- Links the steering pivot of a tugger's drive module to its two suspension posts, and turns with the module.
- Datum: the kingpin's axis; x left, y to the rear.
- On top sits the kingpin: a 30 mm spigot 6 mm deep, and a 64 mm flange with four M6 threads on a 50 mm circle. Cables come up through its bore from below.
- Two posts hang below at (87, -55) and (-87, 105), each held by an M8 screw from above. Springs of 35 mm outside diameter push up around them.
- Each post brings up to 345 N of lift and 20 N m of bending.
- A steering stop stands on top at (-42, 60), held by an M8 screw that comes down through it. It takes 210 N sideways.
- Clear turning radius: 158 mm.
- 60 a year.

The two posts and the kingpin don't lie on one line, so the plate is a straight arm between the posts, merged with an 84 mm disc round the kingpin. The arm is 36 mm wide, enough to seat the 35 mm springs. Its longer end reaches 154 mm from the axis, inside the 158 mm allowed.

I use 12 mm aluminium. The stop's screw then has 12 mm of M8 thread, one and a half diameters. At that hole the longer arm carries 345 N x 64 mm plus 20 N m, or 42 N m, on 672 mm³: about 63 MPa.

The outline is laser cut. The 30 mm H7 bore and the screw holes are milled in one clamping. The posts' holes are 9 mm, so that the posts can line up with their bushes before their screws are tightened. The M6 heads sink into 11 mm counterbores 7 mm deep, which leaves the underside smooth where the cables turn into the bore.

The part in build123d (millimetres):

```python
"""Turret plate. Its origin lies on the kingpin, and the middle of its arms over the drive axle."""

import math
from build123d import *

TRAIL = 25
POST_AT = (87, -80)
TURRET_T = 12
TURRET_ARM = 36
STOP_R = 73
STOP_TURN = 125  # the stop pin stands on the turret's rear arm
KINGPIN_BOLTS = 50
KINGPIN_SINK = (11, 7)
BASE = (Align.CENTER, Align.CENTER, Align.MIN)
SIDES = (1, -1)
CLEAR = {3: 3.4, 4: 4.5, 5: 5.5, 6: 6.6, 8: 9}


def ring_of(d, count=4, start=45):
    return [(d / 2 * math.cos(a), d / 2 * math.sin(a)) for a in (math.radians(start + 360 * k / count) for k in range(count))]


def holes(d, length, places):
    """Cuts holes that run from each place along its z."""
    with Locations(*places):
        Cylinder(d / 2, length, align=BASE, mode=Mode.SUBTRACT)


POSTS = [(s * POST_AT[0], s * POST_AT[1]) for s in SIDES]
TURRET_POSTS = [(x, y + TRAIL) for x, y in POSTS]
STOP_AT_TURRET = ring_of(2 * STOP_R, 1, STOP_TURN)[0]

with BuildPart() as plate:
    with BuildSketch():
        Circle(42)
        SlotCenterPoint((0, TRAIL), TURRET_POSTS[0], TURRET_ARM)
    extrude(amount=TURRET_T)
    holes(30, TURRET_T, [Pos(0, 0)])
    chamfer(plate.edges().filter_by(GeomType.CIRCLE).filter_by(lambda e: e.is_closed), 0.5)
    holes(CLEAR[8], TURRET_T, [Pos(p) for p in TURRET_POSTS])
    holes(8, TURRET_T, [Pos(STOP_AT_TURRET)])
    holes(CLEAR[6], TURRET_T, [Pos(p) for p in ring_of(KINGPIN_BOLTS)])
    holes(*KINGPIN_SINK, [Pos(p) for p in ring_of(KINGPIN_BOLTS)])

result = plate.part
```
